Needed: the elastic part of a robot's end stop, 400 a year, two per robot.

A sliding steel block runs into it along an arc of 67 mm radius about the turning axis. The pad lies on a flat deck in a curved channel. The inner wall has a radius of 57.5 mm, the outer one 75.5 mm. A fixed lug closes the far end, and its corner with the outer wall has a radius of 3.5 mm. From the lug to the resting block is 40 degrees. The block's face is 12 mm high. A stop pin, 13 mm above the deck, passes over one pad and then pushes the block into the other. The arm turns 21 mm above the deck.

One blow brings 17 J. The force may not exceed 2.3 kN, and the block may travel 15 mm. Blows are rare. The pad stays in a clean room at room temperature and may be replaced yearly.

If force rises evenly with travel, 2.3 kN over 15 mm absorbs half their product, 17 J. That uses the whole allowance, so the pad should be as long as the space permits: 40 degrees, or 47 mm along the arc. It is then squeezed by 32%.

Rubber keeps its volume, so it needs room to bulge. A pad 14 mm wide grows to about 14/√0.68 = 17 mm, and then just reaches the outer wall of the 18 mm channel. Its height of 12 mm matches the block's face and lets the pin pass. Squeezed, the pad rises to 12/√0.68 = 14.6 mm, but the pin is then behind the block, and the arm is still 6 mm higher.

I choose urethane of 95 Shore A, hard enough to carry 2,300 N / 168 mm² = 14 MPa. The pad has the same outline all the way up, so it is cut by water jet from 12 mm sheet without a mould. A laser would char urethane so thick, and its soot has no place in a clean room. Corners of 2 mm radius clear the rounded corner beside the lug. One end is glued to the lug. A bar 47 mm long and 12 mm high, held only at its ends, can arch off the deck from a squeeze of about π²·12²/(3·47²) = 21% on, and its force would then stop rising. The real force curve must be tested, with the pad in its channel.

The part in build123d (millimetres):

```python
"""Turn stop pad."""

import math
from dataclasses import dataclass
from build123d import *

TURN_STOP_R = 67
STOP_PAD_W = 14
STOP_PAD_H = 12
STOP_PAD_CORNER = 2
SIDES = (-1, 1)


def polar(r, angle, x=0, y=0):
    return x + r * math.cos(math.radians(angle)), y + r * math.sin(math.radians(angle))


def ring(pcd, count, start=0):
    return [polar(pcd / 2, start + 360 * k / count) for k in range(count)]


@dataclass
class Reducer:
    """A hollow strain wave unit: its flange seats on z = 0, the output looks up, the input down."""
    size: int
    torque: int
    flange_d: float
    flange_t: float
    flange_pcd: float
    flange_screw: int
    body_d: float
    depth: float
    output_z: float
    input_z: float
    bore: float
    shaft_d: float
    output_d: float
    output_pcd: float
    output_count: int
    output_screw: int
    input_d: float
    input_pcd: float
    ratio: int = 50

    @property
    def output_holes(self):
        return ring(self.output_pcd, self.output_count, 180 / self.output_count)


@dataclass
class Stop:
    """A rotary stop on a circle of radius r: from its middle, half the dog, a pad and a lug take so many degrees each. room: from its floor to the arm above."""
    r: float
    dog: float
    pad: float
    lug: float
    room: float

    def pads(self, place):
        return [place * Rot(0, 0, s * (self.dog + self.pad / 2)) for s in SIDES]


TURN_REDUCER = Reducer(25, 39, 115, 9, 102, 4, 90, 27.5, 21, -33.5, 29, 35, 76, 57, 12, 4, 42, 35.5)
TURN_STOP = Stop(TURN_STOP_R, 12, 40, 8, TURN_REDUCER.output_z)


def sector(inner, outer, half_angle):
    with BuildSketch() as plan:
        with BuildLine():
            for r in (inner, outer):
                CenterArc((0, 0), r, -half_angle, 2 * half_angle)
            for s in SIDES:
                Line(polar(inner, s * half_angle), polar(outer, s * half_angle))
        make_face()
    return plan.sketch


stop = TURN_STOP

with BuildPart() as pad:
    with BuildSketch() as plan:
        add(sector(stop.r - STOP_PAD_W / 2, stop.r + STOP_PAD_W / 2, stop.pad / 2))
        fillet(plan.vertices(), STOP_PAD_CORNER)
    extrude(amount=STOP_PAD_H)

result = pad.part
```
